Near the floor, at the left end of a desk, one rail joins the front and rear legs and holds the left end of a bookshelf.

Requirements, measured from the rail's top edge (130 mm above the floor) and its mid-length:

- Leg faces 412 mm apart. Each has one bolt 45 mm down, its head caught 34 mm from the face by a standard cam 15 mm across and 11.5 mm high, and a hole for an 8 x 30 mm dowel 15 mm down, of which 10 mm enters the leg. The bolt needs an 8 mm passage.
- Below about 60 mm down, the legs are hollowed away.
- The shelf, 15 mm thick, butts against the inner face with its middle plane 9.5 mm down. Its bolts are 45 and 175 mm behind mid-length, its dowel 110 mm.
- Shelf bolts have a 6 x 11 mm thread for a 5 mm pilot; its 8 mm dowel enters 10 mm.
- Shelf load: up to 223 N.
- Sheet material, painted; no edge banding available.
- 20,000 a year.

The rail is routed from 15 mm MDF, sealed and painted. That thickness holds the 12 mm deep cam pockets with a 3 mm floor. It also takes the shelf's bolt pilots, 12 mm deep, without breaking through to the visible outer face.

The ends are 60 mm deep, because the legs offer no joint face further down. From there the lower edge bellies to 100 mm at mid-length.

Pockets and shelf holes are all on the inner face, so one setting bores them. The rail's own dowel hole runs 21 mm in from the end. The rear shelf pilot is centred 31 mm from the end, which leaves 7.5 mm of wood between the two. The shelf's dowel hole is 11 mm deep, 1 mm more than the dowel needs. The end dowel holes are 7.9 mm across, to grip the dowels while the buyer brings up the legs.

CAD program (CadQuery, mm):

```python
"""Left lower rail."""

import cadquery as cq

SPAN_Y = 412
BOARD_T = 15
EASE = 1  # radius on the long edges
LOWER_H = 60
BELLY = 40
SHELF_DROP = 2
SHELF_GAP = 1
LOWER_ROWS = (45,), 15
SHELF_ROWS = (30, 160), 95
CAM_D = 15
CAM_REACH = 34
POCKET_D, POCKET_DEPTH = CAM_D + 0.2, 12  # sealer and paint close the pocket to 15
THREAD_L = 11
PILOT_D, PASSAGE_D, PASSAGE_L = 5, 8, 30
DOWEL_D, DOWEL_L, DOWEL_OUT = 8, 30, 10
GRIP = 0.1
HOLE_SPARE = 1  # at the bottom of a blind hole
SHELF_REAR = SPAN_Y / 2 - SHELF_GAP

half = SPAN_Y / 2
panel = (
    cq.Workplane("XY")
    .moveTo(-half, -LOWER_H)
    .lineTo(-half, 0)
    .lineTo(half, 0)
    .lineTo(half, -LOWER_H)
    .threePointArc((0, -LOWER_H - BELLY), (-half, -LOWER_H))
    .close()
    .extrude(-BOARD_T)
    .edges("|X or %CIRCLE")
    .fillet(EASE)
)

# Holes for the shelf in the rear half of the rail
bolts, dowel = SHELF_ROWS
shelf_y = -SHELF_DROP - BOARD_T / 2
panel = (
    panel.copyWorkplane(cq.Workplane("XY"))
    .pushPoints([(SHELF_REAR - row, shelf_y) for row in bolts])
    .hole(PILOT_D, THREAD_L + HOLE_SPARE)
    .pushPoints([(SHELF_REAR - dowel, shelf_y)])
    .hole(DOWEL_D, DOWEL_OUT + HOLE_SPARE)
)

# Cam pockets, bolt passages and dowel holes at both ends
bolts, dowel = LOWER_ROWS
for end in (-1, 1):
    end_plane = cq.Plane(origin=(end * half, 0, -BOARD_T / 2), xDir=(0, 1, 0), normal=(end, 0, 0))
    panel = (
        panel.copyWorkplane(cq.Workplane("XY"))
        .pushPoints([(end * (half - CAM_REACH), -row) for row in bolts])
        .hole(POCKET_D, POCKET_DEPTH)
        .copyWorkplane(cq.Workplane(end_plane))
        .pushPoints([(-row, 0) for row in bolts])
        .hole(PASSAGE_D, PASSAGE_L)
        .pushPoints([(-dowel, 0)])
        .hole(DOWEL_D - GRIP, DOWEL_L - DOWEL_OUT + HOLE_SPARE)
    )

result = panel
```
